- A strong point under the overhanging bow of a 3.3 m workboat: it takes a mooring line, or one leg of a towing bridle.
- Pull: 2.5 kN, mainly forward, through a shackle with a 16 mm pin.
- Sits in the corner between two aluminium plates, 610 mm off the centreline. Datum is that corner.
- Above: the underside of the bow, which falls 0.9 degrees going forward and ends 247 mm ahead.
- Behind: an upright plate that stands at 45 degrees in plan.
- Spray, salt water, and trapped water in corners.
- 20 a year.

A pull of 2.5 kN on thin plate has to be spread, so the eye is a long knee: 230 mm along the overhang and 75 mm down the upright plate. It is laser-cut from 10 mm 5052, which welds to both neighbours without a second metal in salt water.

The 18 mm hole passes the 16 mm pin. It lies 50 mm ahead of the corner and 50 mm down, in a rounded lug of 25 mm radius. That leaves 16 mm of metal under it and ahead of it. If that strip alone carried the pull, it would see 2,500/(16 x 10) = 16 MPa. Where the lug leaves the knee, 25 mm above the hole's centre, the pull bends it with 2,500 x 25/(10 x 75^2/6) = 7 MPa. It also tips the whole knee with 2,500 x 0.05 = 125 N m, which the long weld above and the 75 mm on the upright plate spread.

The lug hangs that low so that the shackle can line up with a forward pull. A common shackle with a 16 mm pin is only some 50 to 65 mm long inside. In a plain knee 50 mm deep, with the hole 36 mm ahead and 22 mm down, the lower edge would stay below the hole's centre for another 128 mm, and the shackle's bow, or the line in it, would jam against that edge. So ahead of the lug the knee is no more than 25 mm deep, which leaves some 20 mm over the bow for the line. The upright plate is over 100 mm high there, which is enough for the 75 mm that this takes.

The 50 mm ahead is for the shackle's inboard ear, since the upright plate slants forward on that side. With a shackle of 16 mm bar, 32 mm wide inside, the ear reaches 11 + 16 = 27 mm from the knee, and there the plate stands 27 mm ahead of the corner. The ear's own radius is about 17 mm, so the hole needs 27 + 17 = 44 mm; at 36 mm the ear would foul the plate.

Forward the knee tapers to 4 mm, so its stiffness fades out instead of ending in a hard point on the skin. The inner corner is cut away at 6 mm radius to clear the bead between the two plates. Against the slanted plate the square end leaves an open 45 degree groove on the outboard side, ready for weld.

CAD program (build123d, mm):

```python
"""Bow eye. A knee between the cheek (the upright plate behind) and the soffit (the plate above), to about 17 short of the soffit's fore edge. Each takes a mooring line, and the two a bridle for tow or winch.

Drawn from the boat's origin: x runs aft, y up, and z outboard from the knee's inboard face. The corner that is the datum lies at x = -2760.8, y = 495.1."""

from math import cos, radians, sin
from build123d import *

T_BOTTOM = 4
T_SIDE = 3
T_SKIN = 2.5
T_LUG = 10
KEEL_Z, DEADRISE, SIDE_X = 8, 14, 647
FOREFOOT_Y, FOREFOOT_R, FOREFOOT_TURN, FOREFOOT_SWEEP, CHEEK_ANGLE = -2130, 1300, 32, 8.5, 45
SOFFIT_Z, SOFFIT_SLOPE = 541, 0.9
BOW_EYE_X, BOW_EYE, BOW_EYE_AT, BOW_EYE_HOLE, BOW_EYE_R = 610, (230, 25), (50, 50), 18, 25  # length, and depth ahead of the lug; its hole from the cheek and from the soffit; the lug's radius
SNIPE_R = 6
X, Y, Z = Vector(1, 0, 0), Vector(0, 1, 0), Vector(0, 0, 1)


def sind(angle):
    return sin(radians(angle))


def cosd(angle):
    return cos(radians(angle))


def buttock(x):
    """The plane at x, seen from port: its own x is the boat's y, its own y the boat's z."""
    return Plane.YZ.offset(x)


def station(y):
    """The plane at y, seen from ahead: its own x is the boat's x, its own y the boat's z."""
    return Plane.XZ.offset(-y)


def meet(a, b, c):
    """The point that three planes share."""
    normals = [p.z_dir for p in (a, b, c)]
    terms = [normals[(k + 1) % 3].cross(normals[(k + 2) % 3]) * p.z_dir.dot(p.origin) for k, p in enumerate((a, b, c))]
    return (terms[0] + terms[1] + terms[2]) / normals[0].dot(normals[1].cross(normals[2]))


def over(plane, x, y):
    """The point of a sloping plane that lies plumb over x, y."""
    return meet(plane, buttock(x), station(y))


def holes(diameter, points):
    """Round holes in the sketch at hand."""
    with Locations(*points):
        Circle(diameter / 2, mode=Mode.SUBTRACT)


BOTTOM = Plane((0, 0, KEEL_Z), x_dir=-Y, z_dir=(sind(DEADRISE), 0, -cosd(DEADRISE)))
SOFFIT = Plane((0, 0, SOFFIT_Z), x_dir=X, z_dir=(0, sind(SOFFIT_SLOPE), -cosd(SOFFIT_SLOPE)))
UP_THE_VEE = Vector(cosd(DEADRISE), 0, sind(DEADRISE))
ROLL_AXIS = UP_THE_VEE * cosd(FOREFOOT_SWEEP) + Y * sind(FOREFOOT_SWEEP)
ROLL_AHEAD = UP_THE_VEE * sind(FOREFOOT_SWEEP) - Y * cosd(FOREFOOT_SWEEP)
ROLL_CENTRE = Vector(0, FOREFOOT_Y, KEEL_Z) - BOTTOM.z_dir * FOREFOOT_R


def forefoot(turn):
    """The plane that touches the forefoot so many degrees up its roll."""
    outward = BOTTOM.z_dir * cosd(turn) + ROLL_AHEAD * sind(turn)
    return Plane(ROLL_CENTRE + outward * FOREFOOT_R, x_dir=ROLL_AXIS, z_dir=outward)


def on_forefoot(turn, x):
    start = forefoot(turn).origin
    return start + ROLL_AXIS * ((x - start.X) / ROLL_AXIS.X)


SIDE_FOOT = on_forefoot(FOREFOOT_TURN, SIDE_X)
CHEEK = Plane(SIDE_FOOT, x_dir=Z, z_dir=(cosd(CHEEK_ANGLE), -sind(CHEEK_ANGLE), 0))
UNDER_SOFFIT = SOFFIT.offset(T_SKIN)

(length, depth), root = BOW_EYE, meet(CHEEK.offset(T_SIDE), buttock(BOW_EYE_X), UNDER_SOFFIT)
y, z, tip = root.Y, root.Z, over(UNDER_SOFFIT, 0, root.Y - length)
nose, foot = y - BOW_EYE_AT[0] - BOW_EYE_R, z - BOW_EYE_AT[1] - BOW_EYE_R  # the lug hangs below the knee, so that a shackle can lie along a forward pull
with BuildPart() as eye:
    with BuildSketch() as outline:
        Polygon((y, z), (tip.Y, tip.Z), (tip.Y, tip.Z - T_BOTTOM), (nose, z - depth), (nose, foot), (y, foot), align=None)
        fillet(outline.vertices().sort_by(Axis.Y)[2], 10)  # between knee and lug
        fillet(outline.vertices().group_by(Axis.Y)[0].sort_by(Axis.X)[0], BOW_EYE_R)
        holes(BOW_EYE_HOLE, [(y - BOW_EYE_AT[0], z - BOW_EYE_AT[1])])
        holes(2 * SNIPE_R, [(y, z)])
    extrude(amount=T_LUG)

result = eye.part
```
